When power fails, a robot joint is stopped by a pin that springs up into the path of a wheel on the motor shaft. Design that wheel.

- Shaft: 25 mm diameter. The wheel must be able to slip round it.
- It is clamped between two lined discs, 34 mm outside and 26 mm inside, which turn with the shaft. They stand 1.9 mm apart when their spring presses with 140 N; friction is 0.3 to 0.4.
- Pin: head 7.8 mm across, centred 43 mm from the shaft's axis. Measured from the lower lining, the raised head covers −0.4 to +2.1 mm; lowered, its top is at −0.9 mm.
- Posts stand outside a radius of 45 mm.
- The shaft runs at up to 3,030 rpm when the pin rises. The reducer behind it has a ratio of 101, and a joint at rest may sink by at most 1.5° before it is caught.
- 4,500 a year.

The linings absorb the rotor's energy by slipping, so a spoke has to take only the wheel's own. That calls for a light, springy wheel: hardened spring strip, 1.9 mm thick, cut by laser with no further forming.

Three spokes let a resting joint sink by at most 120°/101 = 1.2°. They reach to radius 41 mm, which overlaps the pin's head by 1.9 mm. Each tapers from 6 mm at the root to 2.5 mm at the tip, which takes weight from where it counts most. The wheel's inertia is about 4.9 kg mm², so at 3,030 rpm it carries 0.25 J. The roots are rounded by 3 mm, because the blow bends the spoke there.

In steady slip the load is small: 2 × 0.4 × 140 N × 15 mm = 1.7 N m, or 42 N at the pin.

The hub matches the linings at 34 mm. Its 25.2 mm bore turns freely on the shaft.

The part in build123d (millimetres):

```python
"""Large brake wheel."""

import math
from build123d import *

SHOULDER_OFFSET = 135.85
LEAD_IN = 0.5
EDGE = 0.3
DECK = 12  # top of the motor's rear wall
BOARD_T = 1.6
LOWER_POST = 10
UPPER_POST = 15
BOARD_Z = DECK + LOWER_POST
BOARD_TOP = BOARD_Z + BOARD_T
PLATE_Z, PLATE_T = BOARD_TOP + UPPER_POST, 1.52
PLATE_TOP = PLATE_Z + PLATE_T
RING_LIP, SPANNER_PLAY = 1.5, 0.2  # with both rings pushed back, the seam takes an ordinary open spanner
PILOT_L = 7
GREASE_BACK = 4
WAVE_H = 1
BEARING_LIP = 1.5
CLIP_TOP = 13.6
FRICTION_T = 0.8
CLUTCH_H = 2.4
SHIM_T = 0.5
WHEEL_Z = CLIP_TOP + FRICTION_T
MAGNET_W = 2
MAGNET_HUB = 2.5
SENSOR = (6, 13, 4.6)


class Module:
    """Sizes of a joint module that follow from the others."""

    def __init__(j):
        j.r, j.port_r = j.d / 2, j.port_d / 2
        j.inside = j.r - j.wall
        j.flange_r = j.r - 3
        j.rim_top = j.rim_t - j.out
        j.hub_face, j.pilot_face = -j.out - j.hub_l, -j.out - PILOT_L
        j.grease_r, j.grease_z = j.flex_d / 2 - 1.5, -j.out - GREASE_BACK
        j.mouth = j.rim_top + j.washer[1] + j.spanner + SPANNER_PLAY
        j.ring_top = j.mouth + RING_LIP
        j.gear_face = j.rim_top - 1
        j.race_z = j.gear_face + j.rigid_h
        j.brim_z = j.race_z + j.race_h
        j.shield_z = j.brim_z + j.brim_t
        j.seat = j.shield_z + j.shield_t
        j.floor = j.seat + j.wall + 0.5
        j.front_bearing = j.seat - 2.5 - j.bore_clip[0] - j.bearing_w
        j.rear_bearing = DECK - BEARING_LIP - WAVE_H - j.bearing_w
        j.stack_top = j.rear_bearing - 1.5 - j.winding
        j.stack_z = j.stack_top - j.stack
        j.cam_z = j.gear_face + 1
        j.shaft_z, j.journal_z = j.cam_z + 2, j.front_bearing + EDGE
        j.end_d, j.land_z = j.shaft_d - 1, j.front_bearing - j.cam_land
        j.tube_bore = j.tube_d - 2 * j.tube_wall
        j.seal_z = j.gear_face - j.seal[2]
        j.spring_z = WHEEL_Z + j.wheel_t + FRICTION_T
        j.upper_clip = j.spring_z + CLUTCH_H + SHIM_T
        j.reader_r = j.disc_d / 2 + 5
        j.magnet_hub = j.tube_end + 2 * MAGNET_HUB
        j.sensor_r = j.magnet_hub / 2 + MAGNET_W + 0.6 + SENSOR[0] / 2
        j.port_start = 90 + 180 / j.ties
        j.cap_seats = [PLATE_TOP + post for post in j.cap_posts]


class Large(Module):
    name = "Large"
    d, port_d, wall, out = 118, 116, 4, 68.5
    port = SHOULDER_OFFSET - out
    rim_z, slant = 38, 22  # opening under the cap
    crown, crown_slant, cap_edge, cap_posts = 66, 9, 14, (20, 20, 10, 10)
    ties, screw, tie_pcd, tie_l, washer, twist, spanner = 10, 4, 100, 12, (8, 0.5), 10, 4  # connection between modules
    rim_t, pilot_d, hub_l, grease_l = 3, 88, 4, 18  # output flange
    gear, gear_d, gear_pcd, gear_screws, gear_screw_l = 25, 110, 102, 12, 35
    rigid_d, rigid_h, out_pcd, out_screws, out_screw_l = 85, 10, 77, 16, 12
    race_h, brim_t, flex_d, cam_h, shield_t = 20, 3, 62, 9, 4
    bearing, shaft_d, bearing_d, bearing_w, ring_d, shaft_bore, wave_t = "6805", 25, 37, 7, 28.8, 18, 0.5
    stator_d, stack, winding, gap_d, rotor_bore, lead_x = 70, 18, 5, 51, 40, 36.5
    tube_d, tube_wall, tube_seat, tube_end = 15.875, 1.47, 15.95, 15
    clip_t, groove_d, wheel_t, wheel_r, pin_r, pin_angle = 1.2, 23.9, 1.9, 41, 43, 203
    post_r, post_angles, board_r, board_flat, board_side, disc_d = 49, (45, -45, 135, -135), 53, 46, 45, 50
    plug_series, plug_amps, plug_pitch, plug_w, plug_h, plug_ends, plug_hole = "Mega-Fit", 23, 5.7, 8.5, 24, 7, 1.8
    plug_x, plug_y, bus_y, wire = 37, 17, 27, 2.4  # the wire has 1.5 mm2
    grip_r, wire_wave, power_holes = 3.2, 2, {2.4: (-54, 234), 1.5: (18, 162)}  # angles by wire; the thin pair is the wrists', in the elbow
    cam_fit, cam_land, seal, bore_clip = 0.04, 10, (20, 26, 4), (1.5, 39)  # lip seal: shaft, bore, width; DIN 472: thickness, groove
    face_ring, brim_ring = (66, 1.5), (92, 1.5)  # O-rings of the reducer, inside its two circles of screws: bore and cord
    # The brake's clutch alone holds 115 to 190 N m of the joint, over friction and tolerances. Forced from its output, the joint has the gear's
    # friction as well (efficiency 0.77) and gives at 150 to 245: over the 105 N m of the loaded arm, and under the 284 that the gear bears.
    lining_d, flats, shim_d, spring_d, spring_t, spring_free, spring_newtons = 34, 23, 35, 32, 0.9, 4.7, 140  # three turns
    spokes, spoke_root, spoke_tip = 3, 6, 2.5  # light and springy: stopped from full speed, 0.25 J bend one to 1,100 MPa
    signal_plugs = ((-43, 0, 0), (-38, 22, 0), (-28, -27, 0))  # reader, output sensor, brake: x, y, turn
    rated, peak, motor_nm, gear_grams, motor_grams = 67, 150, 1.25, (560, 150, 590, 140), (160, 110, 112)
    nm_per_amp, motor_rpm, peak_amps = 0.12, 3040, 16


LARGE = Large()
j = LARGE

hub, root, tip = j.lining_d / 2, j.spoke_root / 2, j.spoke_tip / 2
with BuildPart() as wheel:
    with BuildSketch() as star:
        Circle(hub)
        with PolarLocations(0, j.spokes):
            Polygon((hub - 1, -root), (j.wheel_r, -tip), (j.wheel_r, tip), (hub - 1, root), align=None)
        fillet([v for v in star.vertices() if math.hypot(v.X, v.Y) < hub + 0.01], 3)
        fillet([v for v in star.vertices() if math.hypot(v.X, v.Y) > j.wheel_r], LEAD_IN)
        Circle(j.shaft_d / 2 + 0.1, mode=Mode.SUBTRACT)
    extrude(amount=j.wheel_t)

result = wheel.part
```
